- Needed: the coloured, glossy front of a toy figure's eye, green and translucent, 100,000 a year.
- It completes a white ABS ball of 22 mm. From the ball's centre, a flat seat lies 6.4 mm forward, with an outer edge 17.8 mm across.
- Inside the seat is a 15.0 mm round bore, straight for 2.8 mm and nearly so beyond.
- The lens should carry on the ball's round surface, without an edge that catches a fingernail.
- It stays in for good. Children press on it with a thumb, up to 20 N, and knock it on floors.
- The colour must not wear off.

Polycarbonate can be tinted and still let light through. It survives knocks, and solvent cement bonds it to ABS. With the tint in the resin there is no paint to wear off, and the gloss comes from a polished mould.

The outside is part of the ball's own 22 mm sphere, 17.4 mm across at the rim. A dome that ran out to the seat would end in a feather edge, so the rim has a straight land 0.3 mm high. It stands about 0.2 mm inside the seat's edge, so it can't overhang.

Behind the rim a hollow spigot of 14.9 mm enters the bore by 2.5 mm. It centres the lens and gives the cement a wall to hold besides the seat. Its own wall is 1.4 mm, and the dome is 2.8 mm thick to carry the thumb.

The part in CadQuery (millimetres):

```python
"""Lens. A tinted dome on the eyeball's own sphere, with a spigot that is cemented into the carrier."""

import math
import cadquery as cq

DRAFT = 1
CEMENT_GAP = 0.1  # on the diameter of every solvent-cemented seat
LEAD_IN = 0.3
EYE_D = 22
LENS_D, LENS_LAND = 17.4, 0.3
EYE_WALL = 2.8
SPIGOT_D, SPIGOT_L, SPIGOT_WALL = 15, 2.5, 1.4
LENS_RIM = math.sqrt(EYE_D**2 - LENS_D**2) / 2
LENS_SEAT = LENS_RIM - LENS_LAND


def tan(degrees):
    return math.tan(math.radians(degrees))


r, rim, spigot = EYE_D / 2, LENS_D / 2, (SPIGOT_D - CEMENT_GAP) / 2
inner, hole, end = r - EYE_WALL, spigot - SPIGOT_WALL, LENS_SEAT - SPIGOT_L
edge, turn = (rim, LENS_RIM), (hole, math.sqrt(inner**2 - hole**2))
# half the angle that each arc spans from the axis
outer_half, inner_half = math.asin(rim / r) / 2, math.asin(hole / inner) / 2

lens = (
    cq.Workplane("XZ")
    .moveTo(0, r)
    .threePointArc((r * math.sin(outer_half), r * math.cos(outer_half)), edge)
    .lineTo(rim, LENS_SEAT)
    .lineTo(spigot, LENS_SEAT)
    .lineTo(spigot, end + LEAD_IN)
    .lineTo(spigot - LEAD_IN, end)
    .lineTo(hole + SPIGOT_L * tan(2 * DRAFT), end)
    .lineTo(*turn)
    .threePointArc((inner * math.sin(inner_half), inner * math.cos(inner_half)), (0, inner))
    .close()
    .revolve(360, (0, 0, 0), (0, 1, 0))
)

result = lens
```
